Houses the stroke mechanism of a pipette. Heights from its foot, in mm:
- Handle: foot stands on a ledge between ribs 8.33 from the axis, 18 high; a 2.1 slot at the back sets its angle. Bore Ø20.2, widening 0.6° upwards.
- Coupling, from below: M14 x 1 at 10 to 20.5; pulls down with 70 N.
- Ejector carrier: a bar across the axis, 5 wide, reaching 9.7 out at each side; slides 8.5 down from 40 and must stop there on return.
- Volume adjuster: M12 x 1 at 41 to 49, moves -0.4 to +0.6. Above it a Ø14.6 ring with 25 notches, 0.3 deep, must click. Ø15.7 journal at 63. Scale read from the back at 56; turned by a pin at 67.
- Calibration screw: M17 x 0.75 from 71 to 79.5; turned at 82.
- Cover's Ø18.4 bush enters the top, at 89.5.
- 121 °C steam; 20,000 a year; keep tooling cheap.

Two of the three threads fix the dose, so the tube must stay stiff and true through steam. PPS with 40% glass does that, and moulding gives all three threads without cutting.

The tooling sets the bore. From the foot it narrows up to the M12 thread, and from there it widens to the top. The M14 and M12 threads share a 1 mm lead, so one core unscrews from both. The M17 thread has its own.

Two slots, 5.6 mm wide, run up from the foot. They end at 40 mm, and that end is the carrier's upper stop.

The clicks need no extra piece. Two fingers are cut free in the wall, 17.4 mm long, 2.2 wide and 1.8 thick. Each notch lifts their noses about 0.2 mm, a strain near 1.5 x 1.8 x 0.2 / 16² = 0.2%, which glass-filled PPS stands. They sit twelve clicks apart, so both drop together.

The back has two round ports and a window with a moulded pointer over the scale.

CAD program (CadQuery, mm):

```python
"""Guide tube."""

from math import cos, radians, tan
import cadquery as cq

DRAFT = 0.6
SLOPE = tan(radians(DRAFT))
Z_WINDOW = 175
Z_PLUGS = (186, 201)
Z_LEDGE = 119
Z_THREAD = 130
Z_ROOF = 137.5
Z_CARRIER = 159
Z_ADJUSTER = 160
Z_FINGER = 186
Z_SCREW = 190
Z_BUSH = 208
WEB = 2
Z_TUBE_TOP = Z_BUSH + WEB
ROOM_R = 10.1
WINDOW_W = 10
WINDOW_H = 6
PORT_D = 3.6
BUSH_R = 9.2
COUPLING_D = 14
ADJUSTER_D = 12
THREAD_L = 8
SCREW_D = 17
NUT_L = 9
CLICKS = 25
TICK_ANGLE = 360 / CLICKS
TRIM_DOWN = 0.4
Z_CHAMBER, Z_NUT = Z_ADJUSTER + THREAD_L - TRIM_DOWN, Z_SCREW - 1
NOTCH_R = 7
FINGER_W = 2.2
FINGER_ANGLE = 6 * TICK_ANGLE
FINGER_X = NOTCH_R * cos(radians(FINGER_ANGLE))
FOOT_R = 8.3
TUBE_R = 9.6
CHAMBER_R = 7.8
KEY_W = 2
SLOT_W = 5.6
GAP = 1


def turned(*points):
    """A half section (radius, height), turned about the upright axis."""
    return cq.Workplane("XZ").polyline(points).close().revolve(360, (0, 0, 0), (0, 1, 0))


def room_r(z):
    return ROOM_R + (z - Z_LEDGE) * SLOPE


def tube_r(z):
    return TUBE_R + (z - Z_CHAMBER) * SLOPE


def chamber_r(z):
    return CHAMBER_R + (z - Z_CHAMBER) * SLOPE


def guide_tube_bore():
    """It narrows from the foot to the adjuster's thread, and widens from there to the top."""
    low, slot, floor, high, bush = (z - Z_LEDGE for z in (Z_THREAD, Z_CARRIER, Z_CHAMBER, Z_NUT, Z_BUSH))
    c, a, s, end = COUPLING_D / 2, ADJUSTER_D / 2, SCREW_D / 2, Z_ROOF + WEB + 1 - Z_LEDGE
    return turned((0, 0), (c + 0.18, 0), (c + 0.06, low), (c, low), (c, end), (c - 0.6, end), (a + 0.18, slot), (a, slot), (a, floor), (CHAMBER_R, floor),
                  (chamber_r(Z_NUT), high), (s, high), (s, high + NUT_L), (s + 0.06, high + NUT_L), (s + 0.24, bush),
                  (BUSH_R + 0.12, bush), (BUSH_R + 0.15, bush + WEB), (0, bush + WEB))


def click_fingers():
    """The gaps that free two opposite fingers in the guide tube's wall, and their noses."""
    floor = Z_CHAMBER - Z_LEDGE
    length = Z_FINGER - Z_CHAMBER
    upright = (True, True, False)
    finger = cq.Workplane("XY", origin=(FINGER_X, 0, floor + GAP)).box(FINGER_W, 30, length, centered=upright)
    gaps = (
        cq.Workplane("XY", origin=(FINGER_X, 0, floor))
        .box(FINGER_W + 2 * GAP, 24, length, centered=upright)
        .cut(finger)
    )
    nose = (
        cq.Workplane("XY")
        .box(1.3, 1.3, 2.8, centered=False)
        .rotate((0, 0, 0), (0, 0, 1), -45)
        .translate((NOTCH_R, 0, floor + GAP))
    )
    noses = (
        nose.rotate((0, 0, 0), (0, 0, 1), FINGER_ANGLE)
        .union(nose.rotate((0, 0, 0), (0, 0, 1), -FINGER_ANGLE))
        .cut(turned((0, floor), (NOTCH_R + 0.07, floor), (NOTCH_R + 0.07, floor + 2.8), (CHAMBER_R + 0.2, floor + 3.9), (0, floor + 4.5)))
    )
    return gaps, noses


floor, top, window = Z_CHAMBER - Z_LEDGE, Z_TUBE_TOP - Z_LEDGE, Z_WINDOW - Z_LEDGE
flange, (gaps, noses) = room_r(Z_BUSH) - 0.1, click_fingers()

body = turned((0, 0), (FOOT_R - 0.3, 0), (FOOT_R, 0.5), (FOOT_R + (floor - 4) * SLOPE, floor - 4), (tube_r(Z_CHAMBER - 1), floor - 1),
              (tube_r(Z_BUSH), top - WEB), (flange - 0.04, top - WEB), (flange, top), (0, top))

# key
spread = 2 * (floor - 1) * SLOPE
key = (
    cq.Workplane("XY", origin=(FOOT_R, 0, 0))
    .rect(1.3, KEY_W)
    .workplane(offset=floor - 1)
    .rect(1.3 + spread, KEY_W + spread)
    .loft()
)

# slots for the carrier, whose upper stop is their end
slots = cq.Workplane("XY").box(SLOT_W, 30, Z_CARRIER - Z_LEDGE, centered=(True, True, False))

# ports; the window's has a pointer close over the scale
sill = window - WINDOW_H / 2
tip = 2.5 / 2 - 2 / tan(radians(61))
pointer = (
    cq.Workplane("YZ")
    .polyline([(-2.5 / 2, sill), (2.5 / 2, sill), (tip, sill + 2), (-tip, sill + 2)])
    .close()
    .extrude(12)
)
window_port = (
    cq.Workplane("YZ", origin=(0, 0, window))
    .rect(WINDOW_W - 2, WINDOW_H - 1)
    .extrude(12)
    .edges("|X")
    .fillet(1.2)
    .cut(pointer)
)
plug_ports = (
    cq.Workplane("YZ")
    .pushPoints([(0, z - Z_LEDGE) for z in Z_PLUGS])
    .circle(PORT_D / 2 + 0.5)
    .extrude(12)
)

result = (
    body.union(key)
    .cut(guide_tube_bore())
    .cut(slots)
    .cut(gaps)
    .union(noses)
    .cut(window_port)
    .cut(plug_ports)
)
```
